The terminal box on a 380 V motor needs a lid. Electricians take it off to connect the supply.

The box rim is 114 mm square with 8 mm corners, and has four M5 threaded holes at ±49 mm from the centre. A rubber gasket 1.2 mm thick when squeezed lies between. It is 4 mm wide along the sides and wider round the screws. Live brass studs end 3 mm below the rim, and the lid is earthed metal, so leave at least 8 mm of air above them. The joint must hold to IP55. Nothing should stick up from the top for sleeves to catch. We make 3,000 a year.

The studs decide the shape. A flat plate would lie only 4.2 mm above them, so the underside is hollowed by 5 mm, which leaves 9.2 mm of air.

The lid is die cast in A380, 8 mm high with a 3 mm top. Its 3.5 mm rim presses on the gasket all round, and the corners stay solid under the screws.

The four holes are cast with their countersinks, for M5 flat-head screws that finish flush. Both the holes and the sides taper, so the lid leaves the die ready to paint and needs no drilling. The top edge is rounded by 1.5 mm. The gasket insulates the lid from the box, so only the screws earth it: the four countersinks must be masked when the lid is painted.

The part in CadQuery (millimetres):

```python
"""Lid."""

import cadquery as cq

DRAFT = 3
BOX_W = 114
LID_H = 8
LID_SCREW = 49

# The hollow in the lid's underside; it keeps clear of the four lid screws.
side, boss = BOX_W / 2 - 3.5, LID_SCREW - 5.5
quarter = [(side, boss), (boss, boss), (boss, side)]
corners = [(x * c - y * s, x * s + y * c) for c, s in ((1, 0), (0, 1), (-1, 0), (0, -1)) for x, y in quarter]

box_outline = cq.Sketch().rect(BOX_W, BOX_W).vertices().fillet(8).reset()
pocket_outline = (
    cq.Sketch()
    .polygon(corners + corners[:1])
    .vertices("not(<X or >X or <Y or >Y)")
    .fillet(5.5)
    .reset()
    .vertices("<X or >X or <Y or >Y")
    .fillet(3)
    .reset()
)

pocket = (
    cq.Workplane("XY")
    .placeSketch(pocket_outline)
    .extrude(LID_H - 3, taper=DRAFT)
    .faces(">Z")
    .edges()
    .fillet(1.2)
)

screw = (
    cq.Workplane("XZ")
    .polyline([(0, 0), (2.7, 0), (2.9, LID_H - 2.7), (5.6, LID_H), (0, LID_H)])  # ISO 10642 M5
    .close()
    .revolve(360, (0, 0, 0), (0, 1, 0))
)
screws = (
    cq.Workplane("XY")
    .rarray(2 * LID_SCREW, 2 * LID_SCREW, 2, 2)
    .eachpoint(lambda loc: screw.val().moved(loc))
)

result = (
    cq.Workplane("XY")
    .placeSketch(box_outline)
    .extrude(LID_H, taper=DRAFT)
    .faces(">Z")
    .edges()
    .fillet(1.5)
    .cut(pocket)
    .cut(screws)
)
```
